- The upper part of a uniform hat for a small robot with a ball-shaped head; 50 hats a year.
- Datum: the ball's centre, on the hat's own axis. The ball's radius is 61.
- Inside: a felt cap lies on the ball. Its outside has a radius of 62.5 and its edge is 52.5 up. The crown is sewn to it there.
- Outside: a flat woven ribbon, 15 high, goes round between 59 and 74 up and must lie without creases. A brim is sewn on at the foot.
- The whole hat may weigh 50 g, so that the head can still nod.
- Height: no more than 110 above the datum.
- It has to keep its shape when staff lift it by the top.

Flat cloth lies without creases only on a cylinder or a cone. So the crown's lower part is a plain cone, from a radius of 36 at its foot, 50 up, to 29 at 74. That covers the ribbon's full height. A straight ribbon won't do here, though: the way round is 210 at its lower edge and only 182 at its upper, where it would stand off or pucker. The ribbon must be cut from flat woven cloth as an arc, with radii of 104 and 119 over 101°, plus a lap for its seam. Above it the side curves in to a softly rounded top at 96, with no sharp fold that would wear when it is handled.

I make it of 1.5 mm felt, steamed and stretched over a block, in one piece without a seam. The double curve at the top stiffens it. At about 90 cm² and 0.3 g/cm³ it weighs some 4 g, a small part of the 50.

The foot's inner radius comes out near 34, which just nips the edge of the cap inside. The two are sewn together there, and the crown's foot rests on the ball.

The model, in build123d:

```python
"""Hat crown."""

import math
from build123d import *

FELT = 1.5
CROWN = [(0, 96), (11, 95), (21, 86), (29, 74), (36, 50)]


def crown_radius(z):
    """The hat's crown is a cone where the band lies."""
    (r1, z1), (r0, z0) = CROWN[-2:]
    return r0 + (r1 - r0) * (z - z0) / (z1 - z0)


def crown_outline(inset, past=0):
    points = [(max(r - inset * k, 0), z - inset * math.sqrt(1 - k * k)) for (r, z), k in zip(CROWN, (0, 0.3, 0.75, 0.95))]
    bottom = CROWN[-1][1] - past
    foot = (crown_radius(bottom) - inset * 1.05, bottom)
    with BuildSketch(Plane.XZ) as sketch:
        with BuildLine():
            Spline(points, tangents=((1, 0), Vector(foot) - Vector(points[-1])))
            Polyline(points[-1], foot, (0, bottom), points[0])
        make_face()
    return sketch.sketch


with BuildPart() as piece:
    revolve(crown_outline(0), Axis.Z)
    revolve(crown_outline(FELT, 1), Axis.Z, mode=Mode.SUBTRACT)

result = piece.part
```
